- Keeps loose sensor and motor leads out of a small timing belt drive. Eight a year.
- Datum: the input pulley's axis, at the ceiling the guard hangs from; the lid is 18 mm below.
- Input pulley: flanges 40.4 mm across. Motor pulley: 36.6 mm, its axis anywhere from 99 to 103 mm away. Both lie from 4 to 15.5 mm below the ceiling.
- Two M3 threads in the ceiling, 58 mm along and 26.5 mm to either side.
- The input bearing's carrier has four arms, 9 mm wide and 2.5 mm thick, lying on the ceiling and reaching outward at 45° to a radius of 44 mm.
- Two of the gear's M3 screws have their heads on the ceiling over the belt's edge, 34.2 mm along and 19.8 mm to either side: 5.5 mm across, 3 mm deep.
- Motor screws with washers, 26 mm either side of the belt's centre line, the nearer pair 73 to 77 mm along. Washers 9 mm across and 0.8 mm thick; heads 7 mm across and 4 mm deep.
- Leads beside the belt: sensors 2 mm thick, data cores 3 mm, supply cores 4 mm, motor 5 mm.
- An encoder sits on the lid at the datum's axis. Its flat lead is bonded in a groove in the lid, 8 mm wide and 1 mm deep, and runs out under the guard along the belt's centre line.
- No load beyond the leads' own push; dry and warm.

This part only has to be a fence, thin and closed, in a space crowded with screw heads. Printed PA12 gives that shape with no tool, and at eight a year nothing else pays.

The wall is 1.5 mm thick and follows the belt: 22 mm inside radius round the input pulley, 20 mm round the motor pulley. It is drawn with the motor at the far end of its travel, which leaves about 1.7 mm beyond the flanges, and shorter centres fit inside the same loop.

It can't reach the ceiling all round, because the motor's washers, the carrier's arms and two of the gear's screw heads cross its path. It stops 1.5 mm below, too little for a 2 mm lead and 0.7 mm clear of the washers; the motor's screw heads pass 0.4 mm outside the wall. Notches 2 mm deep let the arms and the gear's heads through. They stay 1 mm clear at the sides, and end 1 mm below the arms and 0.5 mm below the heads. At the other edge it ends 0.2 mm above the lid, too little for a lead to slip under. Only the encoder's flat lead passes there, bonded in its groove.

A plain wall, low enough to pass under arms and heads, would leave 3.5 mm at the ceiling, and the 2 mm sensor leads and the 3 mm data cores could slip over it into the belt. Between each of the two heads and the arm beside it, the notches leave a post of wall 2 mm high and only 0.9 mm thick at its thinnest. It has to stay, because the 3 mm between arm and head would let a sensor lead in.

Two lugs, 6.5 mm thick, bridge from the wall up to the ceiling at the M3 screws. They stand outside the loop, so the belt's path stays open.

CAD program (CadQuery, mm):

```python
"""Belt guard. A wall that hangs from the housing's ceiling round belt and pulleys. Leads run outside it, but for the encoder's flat one in the lid's groove.
The input pulley's axis is z, and x runs to the motor. z = 0 is the lid's outer face; the ceiling is at z = 20."""

import math
import cadquery as cq

CLEARANCE = {2.5: 2.9, 3: 3.4, 4: 4.5, 5: 5.5, 6: 6.6}
LID_T = 2
BOSS_Z = 16.5
CEILING_Z = 20
MOTOR_X = 102
BELT_GUARD_R, BELT_GUARD_WALL, BELT_GUARD_LUG, BELT_GUARD_LUG_D, BELT_GUARD_LUG_Z = (22, 20), 1.5, (58, 26.5), 8, 13.5  # inside, round the input and the motor pulley
TENSION = (-3, 1)
BELT_GUARD_GAP, NOTCH_PLAY = 1.5, 1  # between wall and ceiling, less than the thinnest loose lead; at the sides of what passes the notches, whose floor is at BOSS_Z
ARM_W, ARM_REACH = 9, 44  # the arms of the input bearing's carrier, at 45 degrees
GEAR_SCREWS, GEAR_HEAD_D = [(34.2, s * 19.8) for s in (1, -1)], 5.5  # those over the belt's edge

BELT_GUARD_SCREWS = [(BELT_GUARD_LUG[0], s * BELT_GUARD_LUG[1]) for s in (1, -1)]


def belt_room(grow, start, end):
    """Round both pulleys, with the motor at the far end of its slots, between two levels."""
    (big, small), far = [r + grow for r in BELT_GUARD_R], MOTOR_X + TENSION[1]
    angle = math.acos((big - small) / far)
    c, s = math.cos(angle), math.sin(angle)
    return (
        cq.Workplane("XY", origin=(0, 0, start))
        .moveTo(big * c, big * s)
        .threePointArc((-big, 0), (big * c, -big * s))
        .lineTo(far + small * c, -small * s)
        .threePointArc((far + small, 0), (far + small * c, small * s))
        .close()
        .extrude(end - start)
    )


x, y = BELT_GUARD_LUG
lugs = (
    cq.Workplane("XY", origin=(x, 0, BELT_GUARD_LUG_Z))
    .slot2D(2 * y + BELT_GUARD_LUG_D, BELT_GUARD_LUG_D, 90)
    .extrude(CEILING_Z - BELT_GUARD_LUG_Z)
)
guard = (
    belt_room(BELT_GUARD_WALL, LID_T + 0.2, CEILING_Z - BELT_GUARD_GAP)
    .union(lugs)
    .cut(belt_room(0, LID_T, CEILING_Z))
)

reach, half = ARM_REACH + NOTCH_PLAY, ARM_W / 2 + NOTCH_PLAY
for angle in (45, -45):  # notches for the arms, two in line
    notch = (
        cq.Workplane("XY", origin=(0, 0, BOSS_Z))
        .transformed(rotate=(0, 0, angle))
        .rect(2 * reach, 2 * half)
        .extrude(CEILING_Z - BOSS_Z)
    )
    guard = guard.cut(notch)

ceiling = cq.Workplane("XY", origin=(0, 0, CEILING_Z))
guard = guard.cut(  # and for the gear's screw heads
    ceiling.pushPoints(GEAR_SCREWS).circle(GEAR_HEAD_D / 2 + NOTCH_PLAY).extrude(BOSS_Z - CEILING_Z)
)
guard = guard.cut(
    ceiling.pushPoints(BELT_GUARD_SCREWS).circle(CLEARANCE[3] / 2).extrude(BELT_GUARD_LUG_Z - CEILING_Z)
)

result = guard
```
